- Job: slides along a shaft to lock one of two free-running gears to it, or neither.
- Datum: the shaft's middle, which is also neutral. Everything is symmetrical about it.
- Shaft: six splines, 23 × 26 × 6 mm, out to 16.85 mm each way.
- Each gear has six dogs, tips at 12.7 mm and floor at 17 mm, between radii 13.2 and about 16 mm. They are 24° wide with 36° gaps. Flanks are undercut by 8° below a 0.9 mm sloped tip.
- Each gear can slide on the shaft, 0.15 mm toward the middle and 0.05 mm away from it. The shaft has 0.1 mm of end float in the case, which guides the fork.
- A fork with pads 4.2 mm thick moves it 6.03 mm each way. The pads reach in to radius 16.3; beyond radius 20.5 the fork is thicker.
- In gear the dogs must seat without loading the fork. In neutral at least 1 mm must stay clear.
- Torque 127 N m at up to 2,360 rpm, in splashed gear oil.
- Quantity: 50,000 a year.

The fork must run unloaded in gear, so the groove is 5.6 mm wide for its 4.2 mm pads, 0.7 mm of play each way. The tips stand at 10.6 mm. They reach the gear's floor after 6.4 mm, or 6.55 at most, while the fork would first press at 6.73. In neutral 2.1 mm is clear, or 1.4 with the play used up. The gear's slide and the shaft's end float can take another 0.25, which leaves 1.15 mm. Tips at 11 mm would leave 0.75 and miss the 1 mm asked by 0.25.

The dogs copy the gears' 24° width, 8° undercut and sloped tips, so torque draws the sleeve in. Each carries 127/(6 × 0.0146) = 1,450 N on about 7 mm² of flank, some 200 MPa. That needs a hard surface on a tough core: 16MnCr5, carburised.

The blank is turned from tube. The spline is broached right through; 11.8 mm of it bears, at about 100 MPa. Dog gaps are milled open to the outside so that a dovetail cutter can pass. The groove is ground after hardening, since the fork rubs there. Its bottom, at radius 16, clears the pads by 0.3 mm.

CAD program (CadQuery, mm):

```python
"""Dog sleeve."""

import cadquery as cq
from math import cos, radians, sin, tan

DOGS = 6
DOG_ANGLE = 24
DOG_BORE = 26.4
DOG_LEAD_IN, DOG_ROOF = 0.9, 60  # height of the roof that turns a meeting dog aside, and its angle to the axis
UNDERCUT = 8  # torque pulls the dogs home; the least dovetail cutter has 8 degrees where 5 would do
GAP_ANGLE = 360 / DOGS - DOG_ANGLE
SLEEVE_R, SLEEVE_FLANGE, SLEEVE_BODY, SLEEVE_TIP, DOG_R, GROOVE_R, GROOVE_W = 19.6, 5.4, 5.9, 10.6, 17, 16, 5.6
SLEEVE_SPLINE = (23, 26, 6)  # ISO 14, 6 x 23 x 26 x 6


def turned(profile):
    """A solid of revolution about z from points (radius, z)."""
    return cq.Workplane("XZ").polyline(profile).close().revolve(360, (0, 0, 0), (0, 1, 0))


def polar(r, angle):
    return r * cos(radians(angle)), r * sin(radians(angle))


def gap_outline(reach, lean):
    """The corners of a gap about +x, each flank moved out by lean."""
    (x0, y0), (x1, y1) = polar(10, GAP_ANGLE / 2), polar(reach, GAP_ANGLE / 2)
    shift = lean / cos(radians(GAP_ANGLE / 2))
    return [(x0, -y0 - shift), (x1, -y1 - shift), (x1, y1 + shift), (x0, y0 + shift)]


def dog_gap(reach, depth):
    """One gap between dogs, about +x and down from z = 0: roofs at its mouth, undercut flanks below."""
    flank = depth - DOG_LEAD_IN
    return (
        cq.Workplane("XY", origin=(0, 0, -depth))
        .polyline(gap_outline(reach, flank * tan(radians(UNDERCUT)))).close()
        .workplane(offset=flank)
        .polyline(gap_outline(reach, 0)).close()
        .workplane(offset=DOG_LEAD_IN)
        .polyline(gap_outline(reach, DOG_LEAD_IN * tan(radians(DOG_ROOF)))).close()
        .loft(ruled=True)
    )


def spline_bore(spline, reach):
    minor, major, tooth = spline
    return (
        cq.Workplane("XY")
        .polarArray(major / 2, 0, 360, 6)
        .rect(major / 2, tooth)
        .extrude(reach, both=True)
        .intersect(cq.Workplane("XY").circle(major / 2).extrude(reach, both=True))
        .union(cq.Workplane("XY").circle(minor / 2).extrude(reach, both=True))
    )


def sleeve_profile():
    half = [(GROOVE_R, GROOVE_W / 2), (SLEEVE_R, GROOVE_W / 2), (SLEEVE_R, SLEEVE_FLANGE), (DOG_R, SLEEVE_FLANGE), (DOG_R, SLEEVE_TIP - 0.5), (DOG_R - 0.5, SLEEVE_TIP)]
    return [(r, -z) for r, z in half[::-1]] + half


gap, bore = dog_gap(SLEEVE_R, SLEEVE_TIP - SLEEVE_BODY).translate((0, 0, SLEEVE_TIP)), DOG_BORE / 2
sleeve = turned([(0, -SLEEVE_BODY), (bore, -SLEEVE_BODY), (bore, -SLEEVE_TIP), *sleeve_profile(), (bore, SLEEVE_TIP), (bore, SLEEVE_BODY), (0, SLEEVE_BODY)])
for k in range(DOGS):
    turned_gap = gap.rotate((0, 0, 0), (0, 0, 1), (k + 0.5) * 360 / DOGS)
    sleeve = sleeve.cut(turned_gap).cut(turned_gap.mirror("XY"))
sleeve = sleeve.cut(spline_bore(SLEEVE_SPLINE, SLEEVE_TIP))

result = sleeve
```
